A drone's propeller is clamped against this ring, which also closes a slit collet on the motor's shaft when the nut is drawn. 3,000 a year.

In mm along the shaft, from the collet's base:

- Collet: a cone from 10 in diameter at 0 to 8 at 9, then a cylinder of 8 to 16, then an M6 stem.
- Propeller: bore 6, hub 20 in diameter, its front face at 17.
- The motor's bell turns with it and ends at -2.
- Peak torque 0.56 N m at 7,500 rpm, passed to the hub by friction.
- Somebody must hold it with fingers or pliers while the nut is tightened.
- It sits in warm air from the motor, with dust and moisture.

Everything is round and must run true at 7,500 rpm, so it is turned from aluminium bar, with its cone cut in the same clamping as the outside. Anodising protects it from moisture.

The bore follows the collet's cone, 1 in 9 on the radius, then runs on as a straight 8.2 mm hole that clears the collet's cylinder. The ring runs from 2 to 17 mm. The collet's shoulder ends at 16, so the propeller rests on the ring, and the nut has 1 mm in which to draw the cone tighter.

The propeller's side is 18 mm across. Its friction acts at about 6.9 mm radius; with a coefficient of 0.2, 0.56 N m needs some 410 N of clamping, which an M6 nut gives easily. The 4 mm rim is knurled for the grip, and the rest is turned down to 14 mm to save mass.

CAD program (CadQuery, mm):

```python
"""Drive washer. In the collet's coordinates. Its rim is gripped while the nut is drawn: it is drawn smooth here, and gets a knurl of 0.8 mm pitch."""

import cadquery as cq

COLLET_NOSE = 10
COLLET_D = 8
TAPER_L = 9
DRIVER_D, DRIVER_WAIST, DRIVER_BORE, DRIVER_START, DRIVER_END, DRIVER_RIM = 18, 14, 8.2, 2, 17, 4


def taper_r(z):
    return COLLET_NOSE / 2 - (COLLET_NOSE - COLLET_D) / 2 * z / TAPER_L


def taper_z(r):
    return TAPER_L * (COLLET_NOSE - 2 * r) / (COLLET_NOSE - COLLET_D)


r, waist, bore = DRIVER_D / 2, DRIVER_WAIST / 2, DRIVER_BORE / 2
washer = (
    cq.Workplane("XZ")
    .polyline([
        (taper_r(DRIVER_START), DRIVER_START),
        (waist - 0.5, DRIVER_START),
        (waist, DRIVER_START + 0.5),
        (waist, DRIVER_END - DRIVER_RIM - r + waist),
        (r, DRIVER_END - DRIVER_RIM),
        (r, DRIVER_END),
        (bore, DRIVER_END),
        (bore, taper_z(bore)),
    ])
    .close()
    .revolve(360, (0, 0, 0), (0, 1, 0))
)

result = washer
```
